Two outlets wet the cloth of a mopping robot from one pump. This is the far one: 240 mm more hose leads to it than to the other, and both must give about the same. Yearly need: 1,000,000.

1. It sits in a 4.5 mm hole in a PC-ABS floor 2 mm thick, put in from above. The floor's top face is the datum.
2. Silicone hose, 2 mm bore and 3 mm outside, comes down to it from above.
3. Water drips through a 7 mm hole in the mop plate, on the same axis. The plate's top is 10 mm below the datum, or 8 mm when the plate lifts.
4. When the plate is drawn off, its front edge passes underneath, as high as 4.9 mm below the datum. It must not touch.
5. Flow is 3 ml/min of clean water at low pressure. No water may creep along the underside of the floor.

Even sharing calls for an outlet that resists the flow more than the extra hose does. The bore starts at 0.5 mm and widens to 0.92 mm at the tip. At 3 ml/min it costs about 110 Pa, against 30 Pa for 240 mm of hose. The widening also lets the core pin draw. How evenly single drops fall still needs a test, and so fine a bore can clog with scale.

The tip ends 4 mm below the datum. It stands 2 mm clear of the floor's underside, so that drops fall off it, and misses the passing plate by 0.9 mm.

A 7 mm flange sets the depth, and a 4.44 mm seat leaves 0.03 mm a side for glue. ABS bonds well to the PC-ABS floor. The hose stretches over a plain cone of 2.6 to 3.1 mm. With no undercuts, a two-part mould that parts at the flange is enough.

CAD program (CadQuery, mm):

```python
"""Drip nozzle. z = 0 is the flange's face, which lies on the floor's top; z points down, toward the tip."""

import cadquery as cq

GLUE = 0.06  # play of a glued seat
CHOKE_D = 0.5  # each nozzle's bore widens from this, so that the two share the water evenly


def turned(profile):
    """A profile (r, z) turned about z."""
    return cq.Workplane("XZ").polyline(profile).close().revolve(360, (0, 0, 0), (0, 1, 0))


def fitting_nose(seat_d, *nose):
    """Half section (r, z) of a fitting from its flange on; z = 0 is the flange's face."""
    return [(3.5, -1.5), (3.5, 0), (seat_d / 2, 0), (seat_d / 2, 2.2), *nose]


def hose_barb(bore):
    """Half section (r, z) of a barb for silicone hose of 2 mm bore."""
    return [(bore / 2, -6), (1.3, -6), (1.55, -1.5)]


DRIP_NOSE = fitting_nose(4.5 - GLUE, (1.8, 2.2), (1.7, 3.4), (1.4, 4), (0.46, 4))

fitting = turned([*hose_barb(CHOKE_D), *DRIP_NOSE])

result = fitting
```
